Join a landing leg to its skid on a spraying drone. Both are 25 mm tubes with 1 mm walls, and they cross at right angles. The datum is the point where their axes meet, with z up the leg.

The leg's end stands at z = 24. The skid passes right through and has a 3.4 mm cross hole at the datum, square to both axes. The ground is 19 mm from the skid's axis, and your part must not touch it. A 38 mm foam sleeve on the skid begins 11 mm from the leg's axis.

In a hard landing on one side, 408 N pushes up on the skid, 16° off the leg's axis. Mud, stubble and washing are daily. At the depot, a bent leg or skid must come out with hand tools and a new one go in. Four per drone, 480 a year.

Welding would rule out changing a bent tube, so this is a separate fitting in 6061, turned to its outline, then milled.

The eye round the skid is 22 mm wide, to leave the foam its place, and 33 mm in diameter, so it stands 2.5 mm off the ground with the foam unloaded; its clearance in a hard landing is to be tested. The wider boss above the eye starts at z = 18, so it dents the top of the foam, which is 6.5 mm thick, by 1 mm over a length of 5 mm; the foam gives way there. The eye's bore is 25.3 mm, which lets the skid slide through. An M3 cross bolt holds the skid, its head and nut on spot faces 31 mm apart.

The leg drops 44 mm into a 25.2 mm bore and stands on a floor. About 11 mm of solid metal lies between that floor and the skid, and 9 mm where the drain crosses it, so the load along the leg passes by direct pressure and not through the clamp.

At the top, two opposite ears with 1.2 mm slits and two M3 screws each close the bore on the leg. The boss there is 32 mm across.

Wash water runs in at the slits. Without a drain it would stand up to 25 mm deep in the bore and the leg, where it can corrode the two together until the leg no longer comes out. So a 4 mm hole goes right through the boss, square to the skid and the leg and centred on the floor at z = 24, drilled before the leg's bore. Its lower half stays as a groove across the floor, which also drains the leg from under its end. The leg leans 16° across the skid, so one end of this hole lies at the floor's lowest point, whichever way round the part is fitted.

CAD program (CadQuery, mm):

```python
"""Skid tee."""

import cadquery as cq

CLEAR = {3: 3.4, 4: 4.5}
EDGE = 0.5  # lead-in chamfer
SLIT = 1.2  # of every clamp
LEG_SEAT = 25.2
SKID_SEAT = 25.3
BOSS_D, EAR_W, EAR_OUT, EAR_SCREW, EAR_BLEND = 32, 12, 24.5, 20, 3.5
SLIT_DISC, SLIT_DISC_AT = 40, 31  # the slitting saw, and its centre from the tube's axis
TEE_EYE, TEE_W, TEE_NECK, TEE_FLOOR, TEE_H, TEE_EAR, TEE_FLAT, TEE_SPOT, TEE_SLIT_TO = 33, 22, 18, 24, 68, 16, 15.5, 7, 54
TEE_SCREWS = (TEE_H - TEE_EAR / 4, TEE_H - 3 * TEE_EAR / 4)
TEE_DRAIN = 4  # across the floor of the leg's bore
TEE_OUT = [(20, -17), (20, 3), (BOSS_D / 2, 16), (BOSS_D / 2, TEE_H - TEE_EAR)]


def clamp_boss(z, height):
    """The clamp on a leg: a round boss with an ear to either side, along Y."""
    plane = cq.Plane(origin=(0, 0, z), xDir=(0, 1, 0), normal=(0, 0, 1))
    boss = cq.Workplane(plane).circle(BOSS_D / 2).extrude(height)
    boss = boss.union(cq.Workplane(plane).rect(2 * EAR_OUT, EAR_W).extrude(height))
    boss = boss.edges("|Z").filter(lambda e: 1 < abs(e.Center().y) < BOSS_D / 2).fillet(EAR_BLEND)
    return boss.edges("|Z and (>Y or <Y)").fillet(1.5)


def clamp_slit(body, side, screws, z0, z1):
    """What the drill, the tap and the slitting saw take from one ear; the screws, at these heights, come from the ear's left."""
    points = [(side * EAR_SCREW, z) for z in screws]
    tapped = cq.Workplane("YZ").pushPoints(points).circle(3 / 2).extrude(EAR_W / 2 + 1, both=True)
    clearance = cq.Workplane("YZ").pushPoints(points).circle(CLEAR[3] / 2).extrude(-side * (EAR_W / 2 + 1))
    saw = (
        cq.Workplane("YZ")
        .center(side * SLIT_DISC_AT, (z0 + z1) / 2)
        .slot2D(z1 - z0 + SLIT_DISC, SLIT_DISC, 90)
        .extrude(SLIT / 2, both=True)
    )
    return body.cut(tapped).cut(clearance).cut(saw)


# The eye round the skid, seen along it
tee = (
    cq.Workplane("XZ")
    .moveTo(-TEE_EYE / 2, TEE_NECK)
    .lineTo(-TEE_EYE / 2, 0)
    .threePointArc((0, -TEE_EYE / 2), (TEE_EYE / 2, 0))
    .lineTo(TEE_EYE / 2, TEE_NECK)
    .close()
    .extrude(TEE_W / 2, both=True)
)
tee = tee.union(
    cq.Workplane("XY", origin=(0, 0, TEE_NECK)).box(TEE_EYE, TEE_EYE, TEE_H, centered=(True, True, False))
)
turned = (
    cq.Workplane("YZ")
    .polyline([(0, TEE_OUT[0][1]), *TEE_OUT, (0, TEE_OUT[-1][1])])
    .close()
    .revolve(360, (0, 0, 0), (0, 1, 0))
)
tee = tee.intersect(turned).union(clamp_boss(TEE_H - TEE_EAR, TEE_EAR))

# drains bore and leg; drilled before the bore, while the metal is whole
across = cq.Plane(origin=(0, 0, TEE_FLOOR), xDir=(0, 0, -1), normal=(1, 0, 0))
tee = tee.cut(cq.Workplane(across).circle(TEE_DRAIN / 2).extrude(TEE_EYE, both=True))

# The bore for the leg, with its lead-in
top = cq.Plane(origin=(0, 0, TEE_H), xDir=(1, 1, 0), normal=(0, 0, 1))
tee = tee.copyWorkplane(cq.Workplane(top)).cskHole(
    LEG_SEAT, LEG_SEAT + 2 * EDGE, 90, depth=TEE_H - TEE_FLOOR
)
for side in (1, -1):
    tee = clamp_slit(tee, side, TEE_SCREWS, TEE_SLIT_TO, TEE_H + SLIT_DISC)

# The bore for the skid
tee = tee.copyWorkplane(cq.Workplane("ZX", origin=(0, TEE_W / 2, 0))).cskHole(
    SKID_SEAT, SKID_SEAT + 2 * EDGE, 90
)

# Screw holes into the skid, with their spot faces
tee = tee.cut(cq.Workplane("YZ").circle(CLEAR[3] / 2).extrude(TEE_FLAT, both=True))
for side in (-1, 1):
    tee = tee.cut(cq.Workplane("YZ", origin=(side * TEE_FLAT, 0, 0)).circle(TEE_SPOT / 2).extrude(side * 2))

result = tee
```
